- Job: the foot of one lift tower on a cart-mounted haptic device. It carries the post, the lower ends of two guide rods, and a motor.
- Datum: x = 0 at the post's middle, positive to the rear; y = 0 on the tower's inner face, positive outward; z = 0 on the cart top.
- Post: 89 wide in x and 38 thick, stands at z = 89. Two screws come up into it at x ±32, y 19, and one slanting screw comes down from it at x 13.
- Deck board: underside at z = 89, from x = 44.5 to the rear. It is screwed down at x 66 and 94.
- Two rod supports on the inner face: M5 holes at x ±23 and ±55, z 73.
- Motor cradle on the inner face: 3.5 mm screws at x ±19.5, z 11 and 42.
- Load: 230 N down from the post. Dry room.
- One a year.

The post and the deck both start 89 mm above the cart, which is the width of a standard 38 x 89 stud. Spruce stud on edge therefore needs only sawing and drilling. 230 N on a 38 x 89 bearing face is under 0.1 MPa.

- **Length 190 mm, from x = -78 to 112.** The rear end leaves 18 mm of wood behind the last deck screw, so that it does not split out.
- **Post screws from below.** Each hole is counterbored 10.5 mm wide and 50 deep. A 70 mm screw then reaches about 30 mm into the post; without the counterbore it would have to be about 120 mm long.
- **Rod supports.** Four 5.5 mm holes go right through, for bolts with nuts and washers on the outer face, because bolts can be undone and tightened again without wearing the wood.
- **Motor cradle.** It is lightly loaded, so 2.4 mm pilots, 23 deep, are enough.
- **Deck and slanting screws.** They get 2.6 mm pilots.

The model, in build123d:

```python
"""Far foot block."""

import math
from build123d import *

STUD_T, STUD_W, STUD_R = 38, 89, 3
FOOT_FRONT, FOOT_REAR = -78, 112
DECK_SCREW_L = 60
POCKET_SCREW_L = 50
FOOT_DECK_X = (66, 94)  # screws from the deck into each foot block
FOOT_SCREW_X, FOOT_SCREW_SINK, FOOT_SINK_D = 32, 50, 10.5  # screws up into the post
FOOT_POCKET_X, FOOT_POCKET_Z, FOOT_POCKET_ANGLE, FOOT_POCKET_DEEP = 13, 180, 13, 62
CLEAR = {3: 3.4, 3.5: 4, 4: 4.5, 5: 5.5, 6: 6.6, 8: 9}  # clearance holes by thread
PILOT = {2.2: 1.5, 3.5: 2.4, 4: 2.6, 4.8: 3.2, 5: 3.5, 6: 4}  # pilot holes in spruce by screw
FITTING_PILOT = 23
DRILL_POINT = math.tan(math.radians(31))
ROD_X = 39
SK_HOLES = 32
SK_Z = (73, 359)  # both towers alike
HOLDER_SCREW_X = 19.5
HOLDER_SCREW_Z = (11, 42)
LEAD_D = 5
USB_LEAD_D = 4
CLIP_X = 95
CLIP_Z = {LEAD_D: 45, USB_LEAD_D: 12}
CLIP_REACH = 8
BASE = (Align.CENTER, Align.CENTER, Align.MIN)


def facing(at, up):
    """A place whose z points along up."""
    return Plane(at, z_dir=up).location


def hole(place, d, depth, start=0, **more):
    """A drilled hole that begins start below place and runs along its -z."""
    plane = Plane(place * Pos(0, 0, -start))
    return dict(at=tuple(plane.origin), along=tuple(-plane.z_dir), d=d, depth=depth, **more)


def drill(holes):
    """Cuts holes, with the drill's point and any countersink or reamed size, in the piece being built."""
    for h in holes:
        r = h.get("ream", h["d"]) / 2
        with Locations(facing(h["at"], Vector(h["along"]))):
            Cylinder(r, h["depth"], align=BASE, mode=Mode.SUBTRACT)
            with Locations((0, 0, h["depth"])):
                Cone(r, 0, r * DRILL_POINT, align=BASE, mode=Mode.SUBTRACT)
            if "tap" in h:
                Cylinder(h["tap"] / 2, h["tap_depth"], align=BASE, mode=Mode.SUBTRACT)
            if "countersink" in h:
                Cone(h["countersink"] / 2, 0, h["countersink"] / 2, align=BASE, mode=Mode.SUBTRACT)


INWARD = Rot(90, 0, 0)
SK_BOLTS = [[Pos(side * ROD_X + k * SK_HOLES / 2, 0, z) * INWARD for side in (-1, 1) for k in (-1, 1)] for z in SK_Z]
HOLDER_SCREWS = [Pos(k * HOLDER_SCREW_X, 0, z) * INWARD for z in HOLDER_SCREW_Z for k in (-1, 1)]
FOOT_SCREWS = [Pos(k * FOOT_SCREW_X, STUD_T / 2, 0) * Rot(180, 0, 0) for k in (-1, 1)]
CLIPS = {d: Pos(-CLIP_X, 0, z) * INWARD * Rot(0, 0, 90) for d, z in CLIP_Z.items()}
CLIP_SCREWS = [place * Pos(d / 2 + CLIP_REACH, 0) for d, place in CLIPS.items()]
FOOT_POCKET = Pos(FOOT_POCKET_X, STUD_T, FOOT_POCKET_Z) * Rot(-FOOT_POCKET_ANGLE, 0, 0)
FOOT_POCKET_RUN = (FOOT_POCKET_Z - STUD_W) / math.cos(math.radians(FOOT_POCKET_ANGLE))


def deck_pilot(place):
    return hole(place, PILOT[4], DECK_SCREW_L - STUD_T + 2)


def foot_stud(hand):
    """hand: -1 under the near tower, 1 under the far one."""
    holes = [hole(p, CLEAR[5], STUD_T + 2) for p in SK_BOLTS[0]]
    holes += [hole(p, PILOT[3.5], FITTING_PILOT) for p in HOLDER_SCREWS + (CLIP_SCREWS if hand < 0 else [])]
    for p in FOOT_SCREWS:
        holes += [hole(p, FOOT_SINK_D, FOOT_SCREW_SINK), hole(p, CLEAR[5], STUD_W - FOOT_SCREW_SINK + 2, FOOT_SCREW_SINK)]
    holes += [hole(FOOT_POCKET, PILOT[4], FOOT_POCKET_DEEP + POCKET_SCREW_L - FOOT_POCKET_RUN + 2, FOOT_POCKET_RUN - 1)]
    holes += [deck_pilot(Pos(hand * x, STUD_T / 2, STUD_W)) for x in FOOT_DECK_X]
    return "X", (0, STUD_T / 2, STUD_W / 2), *sorted((hand * FOOT_FRONT, hand * FOOT_REAR)), STUD_T, holes


def timber(axis, centre, start, end, width, holes):
    across, along = {"X": ((0, 1, 0), (1, 0, 0)), "Y": ((0, 0, 1), (0, 1, 0)), "Z": ((1, 0, 0), (0, 0, 1))}[axis]
    with BuildPart() as stud:
        with BuildSketch(Plane(centre, across, along).offset(start)):
            RectangleRounded(width, STUD_T + STUD_W - width, STUD_R)
        extrude(amount=end - start)
        drill(holes)
    return stud.part


result = timber(*foot_stud(1))
```
